- Job: leads the gas pressure in a furnace's exhaust pipe to a manometer hose.
- Exhaust pipe: upright, 21.3 mm outside, 14.9 mm bore, with a 10 mm radial hole for the tap. The joint is permanent and gas-tight.
- Just below, the pipe has a water jacket of 42.4 mm diameter, which ends 18 mm under the hole's centre. The hose must begin at least 10 mm outside the jacket's edge, so that its clip can be tightened.
- Hose: 6 mm bore, 11 mm outside, held by a worm-drive clip.
- Gas: spent ammonia, cooled but damp, at up to 4 kPa. Narrow passages near the pipe tend to clog.
- Quantity: 25 a year.

Damp ammonia rules out brass, so this is turned from stainless 304 bar.

The shank is 10 mm thick to fill the hole, and is welded in. At 32 mm long it carries the start of the hose to about 39 mm from the pipe's axis, 18 mm outside the jacket.

The hose end is 18 mm long with three barbs. They rise to 6.8 mm, which stretches the 6 mm hose enough to grip under its clip. There the bore can be only 4 mm, or the wall under the barbs would fall below 1 mm. The shank has more metal, so its first 25 mm are drilled to 6 mm. That gives the damp end, where deposits form, more than twice the area.

The model, in FreeCAD:

```python
"""Pressure tap."""

import FreeCAD as App
import Part
from FreeCAD import Vector

THIN_HOSE = (11, 6)
TAIL_WALL, BARB_H, BARB_LAND = 1, 0.4, 1.3
TAP_TAIL = (10, 32, 18)
TAP_BORE = 6


def turned(*profile):
    """A piece turned about z from (radius, z) points."""
    points = [Vector(r, 0, z) for r, z in profile]
    face = Part.Face(Part.makePolygon(points + points[:1]))
    return face.revolve(Vector(0, 0, 0), Vector(0, 0, 1), 360)


def barbs(bore, start, length):
    """Outline of a hose tail, from its root to its tip."""
    r = bore / 2
    crests = [start + k * length / 4 for k in (1, 2, 3)]
    teeth = [at for z in crests for at in ((r, z - BARB_LAND), (r, z), (r + BARB_H, z))]
    return [(r, start), *teeth[1:], (r - 0.2, start + length)]


def hose_tail(size, hose):
    shank, length, tail = size
    passage = hose[1] / 2 - TAIL_WALL
    return turned((passage, 0), (shank / 2, 0), (shank / 2, length), *barbs(hose[1], length, tail), (passage, length + tail))


part = hose_tail(TAP_TAIL, THIN_HOSE)
part = part.cut(Part.makeCylinder(TAP_BORE / 2, sum(TAP_TAIL[1:]) / 2))

result = part
Part.show(result)
```
